Each link of a robot's lifting arm has an open cable channel on its outer side, closed by a thin aluminium strip. Halfway along, two lengths of cable meet in a round coupler. We need a part that keeps the coupler still and supports the strip there.

Measured from the channel's floor and middle:
- channel 69.8 mm wide inside, side walls 1.6 mm thick;
- underside of the strip 13.5 mm up in the middle, falling 6.25° to each side;
- the strip's ends lie 13 mm deep under the link's two end caps;
- coupler lying on the floor, axis 4.75 mm up: 9.5 mm across, with a waist 8.5 mm across and 12.4 mm long;
- no screw may show on the strip;
- a hand may press on the strip with 50 N;
- 240 a year, indoors.

I make it a bridge across the channel, 69.4 mm wide and 12 mm long. Its top follows the strip's two slopes, so the strip can be glued to it and needs no screw. The foot stands 0.1 mm off the floor; a hand's push simply seats it.

A slot 8.7 mm wide opens downward and drops over the coupler's waist. The shoulders on either side then hold the coupler lengthwise, with 0.4 mm of play. About 4 mm of material is left above the slot.

Fastening goes in from the sides: a 4 mm hole in each end, 4.5 mm above the floor, takes a heat-set M3 insert for a countersunk screw through the channel's wall. When the coupler is needed, the end caps and these two screws come off first, then the strip with the guide.

PA12 powder printing gives the sloped top and the slot in one step, with no mould, and the plastic doesn't chafe the cable. It stays unpainted, since nobody sees it.

CAD program (OpenSCAD, mm):

```openscad
// Cable guide. A bridge under the cover strip; it holds the lead's coupler by its waist.
//
// x runs along the link, y across the channel and z out of it. The guide's middle lies at x = 240, and the channel's floor at z = 51.7.

$fn = 96;
eps = 0.01;

LINK = 480;
TUBE_HALF = 36.5;
TUBE_OUT = 62;
CROWN = 4;
TUBE_WALL = 1.6;
STRIP_T = 0.8;
LINK_PLATE_T = 10;
TIP_Z = 40;
PLAY = 0.1;
// a plug of the arm's lead in its socket
COUPLER_D = 9.5;
COUPLER_WAIST = 8.5;

TUBE_ROOM = TUBE_HALF - TUBE_WALL;
WEB_Z = TIP_Z + LINK_PLATE_T + PLAY;
WEB_TOP = WEB_Z + TUBE_WALL;
LEAD_Z = WEB_TOP + COUPLER_D / 2;
CROWN_ANGLE = atan2(CROWN, TUBE_HALF);

function under_strip(y) =
    [y, TUBE_OUT + CROWN - STRIP_T / cos(CROWN_ANGLE) - abs(y) * tan(CROWN_ANGLE)];

GUIDE_EDGE = TUBE_ROOM - 0.2;
GUIDE_T = 12;

foot = WEB_TOP + PLAY;
waist = COUPLER_WAIST + 0.2;

module plain(d, depth) {
    translate([0, 0, -depth])
        cylinder(d = d, h = depth + eps);
}

module guide_screws(half = TUBE_HALF) {
    for (side = [1, -1])
        translate([LINK / 2, half * side, WEB_TOP + 4.5])
            rotate([-90 * side, 0, 0])
                children();
}

module guide_profile() {
    difference() {
        polygon(concat(
            [[-GUIDE_EDGE, foot], [GUIDE_EDGE, foot]],
            [for (y = [GUIDE_EDGE, 2, -2, -GUIDE_EDGE]) under_strip(y)]
        ));
        hull()
            for (z = [WEB_TOP, LEAD_Z])
                translate([0, z])
                    circle(d = waist);
    }
}

module guide() {
    difference() {
        translate([LINK / 2, 0, 0])
            rotate([90, 0, 90])
                linear_extrude(height = GUIDE_T, center = true)
                    guide_profile();
        guide_screws(GUIDE_EDGE) plain(4, 9);  // for threaded inserts
    }
}

guide();
```
